Two shafts in each theodolite are kept from pulling out of their bearings by one of these, so 200 are needed a year. Taking the shaft's end face as datum, with an M3 thread in its middle, the first shaft is 9.5 mm across, chamfered to 8.5 mm at the face, and the bearing's end, a ring from 10 to 12.6 mm, lies 0.15 mm short of the face; there is room 26 mm across and 3.35 mm deep beyond it, and the instrument's weight of 35 N may hang here. The second shaft is 8 mm across, and a disc spring, 16 mm outside and 8.2 mm inside, pushes with 140 N at its inner edge. After the washer is screwed on there, the hanger ring of the arc's clamp, 20.1 mm in the bore, has to pass over it.

One piece can serve both shafts if it covers the larger seat and fits the smaller space. I make it 20 mm across. That covers the 16 mm spring and the 12.6 mm ring, and leaves 3 mm all round in the 26 mm space. The hanger ring passes over it with only 0.05 mm all round, so the diameter is turned to 20 mm +0/-0.1.

In a depth of 3.35 mm a raised screw head would leave room for only a thin washer, so the hole is countersunk for an M3 screw. The sink takes 1.2 mm. At 2.5 mm thick, 1.3 mm of plain hole remains under it, and 0.85 mm of room is left beyond.

The larger load, 140 N, acts just outside the 8 mm shaft end, so it hardly bends the washer. Brass is enough. It is turned and parted from bar, then the bearing face is faced in a second chucking so that it sits square. The outer edge is chamfered 0.5 mm.

CAD program (FreeCAD, mm):

```python
"""Retaining washer."""

import FreeCAD as App
import Part
from FreeCAD import Vector

CLEAR = {1.6: 1.8, 2: 2.2, 2.5: 2.7, 3: 3.2, 4: 4.3}
SUNK_HEAD = {1.6: 3, 2.5: 4.7, 3: 5.6}  # ISO 2009
WASHER_D = 20
WASHER_T = 2.5


def sunk_hole(shape, top, d, depth):
    head_r = SUNK_HEAD[d] / 2
    hole = Part.makeCylinder(CLEAR[d] / 2, depth, top - Vector(0, 0, depth))
    # 90 degree head: as deep as its radius
    head = Part.makeCone(head_r, 0, head_r, top, Vector(0, 0, -1))
    return shape.cut(hole).cut(head)


washer = Part.makeCylinder(WASHER_D / 2, WASHER_T)
top_edges = [e for e in washer.Edges if e.BoundBox.ZMin > WASHER_T / 2]
washer = washer.makeChamfer(0.5, top_edges)
washer = sunk_hole(washer, Vector(0, 0, WASHER_T), 3, WASHER_T)

result = washer
Part.show(result)
```
